In a fan-cooled power supply, air must not slip back past the fan through the gap under the circuit board. This part closes that gap.

- Gap height: 3.84 mm, from a plastic film on the floor to the board's underside.
- Gap width: 12.0 mm, from the fan's side to the film's upright wall.
- Along the air's path, there is 7.8 mm from the fan's outlet face to the first soldered lead.
- The board is lowered onto the part and held by screws; it must not be bowed.
- Pressure across the part: up to 480 Pa.
- Air up to 60 °C, flame-retardant.
- Quantity: 200,000 a year.

Soft foam suits a gap whose height varies with the board and its supports. I take flame-retardant foam with adhesive on one face, die-cut to a plain block, which sticks to the film before the board goes in.

Its free height is 6 mm, so the board squeezes it by 36 % and it stays in contact if the gap opens a little. Its length is 12.6 mm in a 12.0 mm gap, so each end presses by 0.3 mm against the fan and the film's wall.

Along the air it is 7 mm, which stops short of the first soldered lead. The force from the air is small: 480 Pa on 12 × 3.84 mm is 0.02 N, so the adhesive and the squeeze hold it easily.

The part in CadQuery (millimetres):

```python
"""Foam strip."""

import cadquery as cq

STRIP = (0, 7, -0.3, 12.3)
STRIP_T = 6

u0, u1, v0, v1 = STRIP

result = (
    cq.Workplane("XY")
    .moveTo((u0 + u1) / 2, (v0 + v1) / 2)
    .rect(u1 - u0, v1 - v0)
    .extrude(STRIP_T)
)
```
